For loading, a wafer carriage is pulled 210 mm forward, where it must stop softly and stay without a hand. This part rides on the carriage's rail beam, meets the damper there and gives the detent its hold. We need 150 a year.

Datum: the beam's right side, its underside, and the stop plane 25 mm in front of its rear end. The beam is 10.5 mm high, and the carriage plate on top of it ends 50 mm in front of the stop plane. It has M4 threads at mid-height, 7 and 18 mm behind the stop plane.

At full stroke the fixed damper's end lies in the stop plane. It is 8 mm across with a 2.5 mm rod, its axis 12 mm out from the beam and 3.5 mm up. The detent is an upright ball plunger, 8 mm out and 12.5 mm behind the plane, with a hard 4.5 mm ball and 18 to 31 N. Its body ends 0.3 mm below the underside, and the free ball rises 1.2 mm above it. Aim for a holding force of about 15 N. There is 20 mm of room beside the beam. Clean room.

One block does both jobs: its front face lands on the damper just as a notch underneath drops over the detent's ball. The notch therefore lies 12.5 mm behind that face.

The hard ball touches the dog at a point and rubs along it at every loading, so I mill the dog from 420 stainless steel and harden it to 50 HRC. Softer steel would soon show a groove.

The free ball rises 1.2 mm into the dog's path. A ramp at the front starts 1.5 mm up and pushes it down over 6 mm. The notch is a 120° V, 1 mm deep. In it the plunger presses with about 23 N, and its 30° flanks hold 23 x tan 30° = 13 N before friction. The 15 N is to be tested.

The dog is as high as the beam, 10.5 mm, and sits flush with it behind the carriage plate. Its 15.5 mm width covers the damper's rod and most of its end face. Two M4 screws with sunk heads hold it from the side.

The model, in OpenSCAD:

```openscad
// Out dog.

$fn = 96;

BEAM_Z = 219;
CARRIAGE_Z = 229.5;
BEAM_Y1 = 201;
BEAM_T = CARRIAGE_Z - BEAM_Z;
OUT_DOG_Y = 176;
OUT_DOG_W = 15.5;
OUT_DOG_SCREWS = [183, 194];
DOG_RAMP_L = 6;
DOG_RAMP_H = 1.5;
DOG_NOTCH_Y = 12.5;
DOG_NOTCH_DEPTH = 1;
DOG_NOTCH_ANGLE = 120;
M4_CLEARANCE = 4.5;
M4_COUNTERBORE = 8;
M4_SINK = 4.2;
eps = 0.01;

length = BEAM_Y1 - OUT_DOG_Y;
half = DOG_NOTCH_DEPTH * tan(DOG_NOTCH_ANGLE / 2);

// Side view (y, z), with the ramp and the notch in the underside.
module outline() {
    polygon([
        [0, DOG_RAMP_H],
        [DOG_RAMP_L, 0],
        [DOG_NOTCH_Y - half, 0],
        [DOG_NOTCH_Y, DOG_NOTCH_DEPTH],
        [DOG_NOTCH_Y + half, 0],
        [length, 0],
        [length, BEAM_T],
        [0, BEAM_T]
    ]);
}

// M4 clearance hole down along -z, counterbored by sink.
module clear(depth, sink) {
    translate([0, 0, -depth - eps])
        cylinder(d = M4_CLEARANCE, h = depth + 2 * eps);
    translate([0, 0, -sink])
        cylinder(d = M4_COUNTERBORE, h = sink + eps);
}

difference() {
    rotate([90, 0, 90])
        linear_extrude(OUT_DOG_W)
            outline();

    for (y = OUT_DOG_SCREWS)
        translate([OUT_DOG_W, y - OUT_DOG_Y, BEAM_T / 2])
            rotate([0, 90, 0])
                clear(OUT_DOG_W, M4_SINK);
}
```
